This part carries the upper body of a delivery robot, with its computers and control board.

- Datum: the robot's middle; x forward, y left. The underside is 212 mm above the ground.
- Below: four 16 mm pillars with M6 threads at x 78 and −105, y ±124.
- Above: two side frames, M5 screws at x −90, 30 and 140, y ±154. Front bracket, M4 at (198, ±45); rear bracket, M4 at (−187, ±36).
- Two computers, M3 at x 10 and 90, y ±28 and ±124. Control board posts, M3 at x −133 and −67, y ±80, and at (−108, 7).
- Cable grommets: 30 mm holes at (−160, 0) and (90, 0), 20 mm at (131, 0); all suit a 3 mm panel.
- Cables to tie down: along x at (30, 0), (160, 16) and (−125, −102), along y at (−50, 26).
- Room: the shells' inner face, a rounded outline from x −228 to 233.5 and y ±219.
- Load: 30 kg, plus a 70 N side push 585 mm above.
- Light weight matters. 1,000 a year.

Everything here is a hole pattern in one plane, so a flat plate is enough. Laser cutting makes the outline and the larger holes in one setting, without a tool.

- **Material:** 3 mm 5052 aluminium, anodised black. It weighs about 1.4 kg; steel of the same thickness would weigh 4.1 kg.
- **Strength:** the side push adds 70 × 585 / 308 = 133 N to one frame's 150 N. Its feet stand 30 mm outside the pillars. The bending gathers at the pillars. Even if one pillar took it all, on a strip of its own 16 mm and 30 mm to each side, less its 6.6 mm hole, that gives 283 × 30 / (69.4 × 3² / 6) = 82 MPa, under half the alloy's yield of about 190 MPa.
- **Threads:** the 13 M3 holes are tapped in the plate, six turns each. M4 and M5 would get too few turns, so those places have holes for clinch nuts.
- **Outline:** x −226.5 to 232.5 and y ±217.5, about 1 mm inside the shells.
- **Cables:** four pairs of slots leave bridges for cable ties, so no clips are needed.

The model, in CadQuery:

```python
"""Body floor. z = 0 is its underside, 212 mm above the ground."""

import math
import cadquery as cq

WALL = 3
TOP_Z, TOP_TILT = 782, 9  # the seam under the top cover falls toward the rear
BODY_ROWS = [  # height, tilt, section
    (204, 0, (-231, 237, 222, 2.9, 3.1)),
    (300, 0, (-229, 232, 223, 2.8, 3.9)),
    (396, 1, (-220, 221, 218, 2.8, 4.6)),
    (492, 2.5, (-204, 210, 209, 2.8, 5.2)),
    (588, 4.5, (-183, 201, 197, 2.8, 5.7)),
    (685, 6.7, (-158, 194, 182, 2.8, 6.1)),
    (TOP_Z, TOP_TILT, (-132, 188, 166, 2.8, 6.5)),
]
CLEAR = {3: 3.4, 4: 4.5, 5: 5.5, 6: 6.6, 10: 10.5}
NUT_HOLE = {3: 4.2, 4: 5.4, 5: 6.4}
PLATE_T = 3
SHEET_T = 2
FLOOR_TIES = [(30, 0), (160, 16)]
NETWORK_TIE, CAMERA_TIE = (-50, 26), (-125, -102)
PILLARS = [(x, s * 124) for x in (78, -105) for s in (1, -1)]
GROMMETS = {"large": (30, 24, 36, PLATE_T), "small": (20, 15, 25, PLATE_T), "stud": (12, 8, 16, SHEET_T)}
TRUNK_HOLE, USB_HOLE, LIDAR_HOLE = (-160, 0), (90, 0), (131, 0)
FRAME_SCREW_Y = 154
FRAME_FEET = (-90, 30, 140)
COMPUTER_X = 50
COMPUTER_Y = 76
COMPUTER_PITCH = (80, 96)
CONTROL_X = -100
CONTROL_PITCH = (66, 160)
BOARD_SUPPORT = (-108, 7)
CHIN_FEET, BACK_FEET = [(198, 45), (198, -45)], [(-187, 36), (-187, -36)]
SIDES = (1, -1)


def polar(radius, degrees, about=(0, 0)):
    return about[0] + radius * math.cos(math.radians(degrees)), about[1] + radius * math.sin(math.radians(degrees))


def grid(pitch, about=(0, 0)):
    return [(about[0] + i * pitch[0] / 2, about[1] + k * pitch[1] / 2) for i in SIDES for k in SIDES]


FRAME_SCREWS = [(x, s * FRAME_SCREW_Y) for s in SIDES for x in FRAME_FEET]
COMPUTER_SCREWS = [p for s in SIDES for p in grid(COMPUTER_PITCH, (COMPUTER_X, s * COMPUTER_Y))]


def tie_slots(points, turn=0):
    """Centres of the two slots that leave a bridge for a cable tie; the bundle runs along x, or is turned from it."""
    return [polar(s * 5, turn + 90, p) for p in points for s in SIDES]


def outline(rear, front, half, full_rear, full_front, inset=0, start=180):
    """One section of the skin, or the line that runs inset inside it; the spline closes at the bearing start."""
    middle, length, points, count = (rear + front) / 2, (front - rear) / 2, [], 40
    for k in range(count):
        c, s = polar(1, start + 360 * k / count)
        full = full_front if c > 0 else full_rear
        reach = (abs(c) ** full + abs(s) ** full) ** (-1 / full)
        normal = cq.Vector(
            math.copysign(abs(c) ** (full - 1), c) / length, math.copysign(abs(s) ** (full - 1), s) / half, 0
        ).normalized()
        points.append(cq.Vector(middle + length * reach * c, half * reach * s, 0) - normal * inset)
    return cq.Workplane("XY").spline(points, periodic=True, parameters=list(range(count + 1)), makeWire=True)


plate = (
    outline(*BODY_ROWS[0][2], WALL + 1.5)
    .extrude(PLATE_T)
    .faces(">Z")
    .workplane(origin=(0, 0, 0))
    .pushPoints(PILLARS)
    .hole(CLEAR[6])
    .pushPoints(FRAME_SCREWS)
    .hole(NUT_HOLE[5])
    .pushPoints(CHIN_FEET + BACK_FEET)
    .hole(NUT_HOLE[4])
    .pushPoints(COMPUTER_SCREWS + grid(CONTROL_PITCH, (CONTROL_X, 0)) + [BOARD_SUPPORT])
    .hole(3)
    .pushPoints([TRUNK_HOLE, USB_HOLE])
    .hole(GROMMETS["large"][0])
    .pushPoints([LIDAR_HOLE])
    .hole(GROMMETS["small"][0])
    .pushPoints(tie_slots(FLOOR_TIES + [CAMERA_TIE]))
    .slot2D(8, 3.5)
    .cutThruAll()
    .pushPoints(tie_slots([NETWORK_TIE], 90))
    .slot2D(8, 3.5, 90)
    .cutThruAll()
)

result = plate
```
